- One of six fingers that pull an HSK-F63 tool into a spindle; 1,800 a year.
- Heights start at the spindle's nose face. Angles count from the fully spread position: 1.3 degrees inward with a tool held, 4.9 released, when the six must measure only 25 mm across the hooks.
- Tool: 30 degree shoulder inside its shank, near height 15. The six pull it with 10.9 kN.
- Clamp cone, tool held: 15 degrees a side, 20 across at height 4 and 16.5 at 10.5. It pushes the six outward, and upward with 2.95 kN. Its 16.8 collar stands behind the heels.
- Shaft: bore 28 above 33, with a groove 33.4 across from 48 to 54.6 in which the finger rocks.
- Retainer: slots 6.2 wide from 55 to 60.5. The finger must slide out toward the axis.
- A rubber ring of 2 mm cord at 29.5 folds the fingers.

Six fingers share the pull only if they match. They are turned as one ring, hardened, ground on wedge, hook and heel, and then cut apart by wire.

The hook's face is cut at 28.7 degrees and ends 25.6 across at height 15.5. With a tool held it leans in with the finger and lies flat on the shoulder's 30 degrees; cut at 30, it would stand at 31.3 and bear only on the shoulder's inner edge. The wedge face is cut at 16 degrees, because the finger leans in 1.3 degrees when it holds a tool and then lies on the cone's 15.

Released, the hook moves in 33.7 x sin 4.9° = 2.9 mm, from 30 to 24.2 across at its middle. Its side edges, 5.9 off the middle, then lie 12.4 from the axis, so the six measure 24.8, within the 25 allowed. Hooks 30.8 across would come to 25 at their middles, but to 25.6 over the edges, which is 0.6 too much. The lower end moves 3.5, which closes the gaps between fingers by as much, so the slits are 3.6 wide.

The heel tapers from 33 to 32 across; straight, it would jam in the 33.4 groove as it rocks. The tail is 6 wide with parallel sides, so it leaves its slot inward. Two ribs keep the rubber ring in place.

The neck is 2.8 thick, about 23 mm2. It carries (10,900 - 2,950) / 6 = 1,325 N, or 57 MPa, before bending from the offset hook, which can be several times that. Hardened 42CrMo4 takes that and the rubbing.

The model, in CadQuery:

```python
"""Finger. Its tail has parallel sides, so that it slides out of the retainer toward the axis once the cone is off."""

from math import cos, pi, sin
import cadquery as cq

EDGE = 0.5  # break on turned edges

HEEL_D = 33.4
HEEL_Z = 48
HEEL_TOP = 54.6
FINGERS = 6
FINGER_SLIT = 3.6
CONE_D = 20
FINGER_WEDGE, HOOK = [(20.2, 7), (17.6, 11.5)], [(30, 14.295), (25.6, 15.5)]  # clamped, they lean in 1.3 degrees and lie on the cone and on the shank's 30 degree shoulder
FINGER_D, FINGER_TAIL_W, FINGER_TOP, BACKING_D = 27.4, 6, 59, 16.8  # the cone's collar backs the heels
GARTER_Z = 29.5
RIB_D = 29
RIBS = [(d, GARTER_Z + s * z) for s in (-1, 1) for d, z in [(FINGER_D, 0.8), (RIB_D, 1.6), (RIB_D, 2.1)][::s]]
HEEL = [(FINGER_D, HEEL_Z), (HEEL_D - 0.4, HEEL_Z), (HEEL_D - 1.4, HEEL_TOP - 0.3)]

# outlines as (diameter, z) from below
OUTSIDE = [
    (26.5, 7), (HOOK[0][0], 10), *HOOK, (HOOK[1][0], 25.5),
    *RIBS, (FINGER_D, GARTER_Z + 2.9),
    *HEEL, (HOOK[1][0], HEEL[2][1]), (HOOK[1][0], FINGER_TOP),
]
INSIDE = [
    *FINGER_WEDGE, (CONE_D, 16), (CONE_D, 42),
    (BACKING_D + 0.6, 46), (BACKING_D + 0.6, FINGER_TOP),
]

outline = [(d / 2, z) for d, z in OUTSIDE + INSIDE[::-1]]
profile = (
    cq.Sketch()
    .polygon(outline + outline[:1])
    .vertices(">X or >>X[-2] or >Y")  # both corners of the heel and the top of the tail
    .chamfer(EDGE)
)

# What two slits leave of a sixth of a ring, on +x.
apex = FINGER_SLIT / 2 / sin(pi / FINGERS)
x, y = 20 * cos(pi / FINGERS), 20 * sin(pi / FINGERS)
sector = (
    cq.Workplane("XY")
    .polyline([(apex, 0), (apex + x, -y), (apex + x, y)])
    .close()
    .extrude(FINGER_TOP)
)

tail_sides = (
    cq.Workplane("XY", origin=(0, 0, HEEL[2][1]))
    .pushPoints([(0, s * (FINGER_TAIL_W / 2 + 5)) for s in (-1, 1)])
    .box(HEEL_D, 10, 10, centered=(False, True, False))
)

result = (
    cq.Workplane("XZ")
    .placeSketch(profile)
    .revolve(360, (0, 0, 0), (0, 1, 0))
    .intersect(sector)
    .cut(tail_sides)
)
```
